Each desk has four small drawers for pens and stamps, and this is their front: 96 a year. The drawer fills a bay 258.5 mm wide and 52 high, and slides on the bay's floor. Its sides are 8 mm thick and as high as the front, with their outer faces 0.8 mm inside the bay's walls. Its bottom is a 4 mm plywood sheet, with its underside 6 mm above the bay's floor, and enters the front by up to 4 mm. A turned knob with an M4 thread sits in the middle and takes a light pull. The room varies from 35 to 65 % humidity, and the front shows among dark brown polished wood.

What can jam this drawer is its height, since wood swells across the grain. The front is solid walnut with the grain level, 50.5 mm high in the 52 mm bay. The 1.5 mm over it is about twice what a damp season takes. Along the grain it hardly moves, so 0.8 mm at each side is enough: 256.9 mm wide.

It is 12 mm thick and routed from the inner face. A rebate at each end, 8 mm wide and 8 deep, takes the drawer side and leaves a 4 mm lap that hides the joint. The groove for the bottom is 4.4 mm wide, for the thickest sheet, and 4 deep. It can run straight through, because its ends come out in the rebates, behind the laps. A 4.5 mm hole in the middle passes the knob's screw. The face is varnished.

CAD program (CadQuery, mm):

```python
"""Small front."""

import math
import cadquery as cq

OPEN_X = 503
DUST_T = 4
GAP = 0.8
ROOM = 1.5  # where wood swells or sags, or many pieces set the gap
OVER = 8  # an open cut runs this far past the edge
GALLERY_T = 9
BAY_H = 52
DIVIDERS = (-240, -120, 0, 120, 240)
BAY_W = OPEN_X - DIVIDERS[-1] - GALLERY_T / 2
SMALL_END_T = 12
SMALL_SIDE_T = 8
SMALL_LAP = 4
SMALL_FLOOR = 6
SMALL_X, SMALL_H = BAY_W / 2 - GAP, BAY_H - ROOM


def ply(thickness):
    """The width of a groove that takes the thickest sheet of EN 315."""
    return math.ceil(10.3 * thickness + 2) / 10


def make_small_back():
    return (
        cq.Workplane("XY")
        .box(2 * SMALL_X, SMALL_H, SMALL_END_T, centered=(True, False, False))
        .pushPoints([(s * SMALL_X, SMALL_H / 2) for s in (-1, 1)])
        .rect(2 * SMALL_SIDE_T, SMALL_H + 2 * OVER)
        .cutBlind(SMALL_END_T - SMALL_LAP)
        .moveTo(0, SMALL_FLOOR + ply(DUST_T) / 2)
        .rect(BAY_W + OVER, ply(DUST_T))
        .cutBlind(SMALL_SIDE_T / 2)
    )


front = (
    make_small_back()
    .moveTo(0, SMALL_H / 2)
    .circle(4.5 / 2)
    .cutBlind(SMALL_END_T)
)

result = front
```
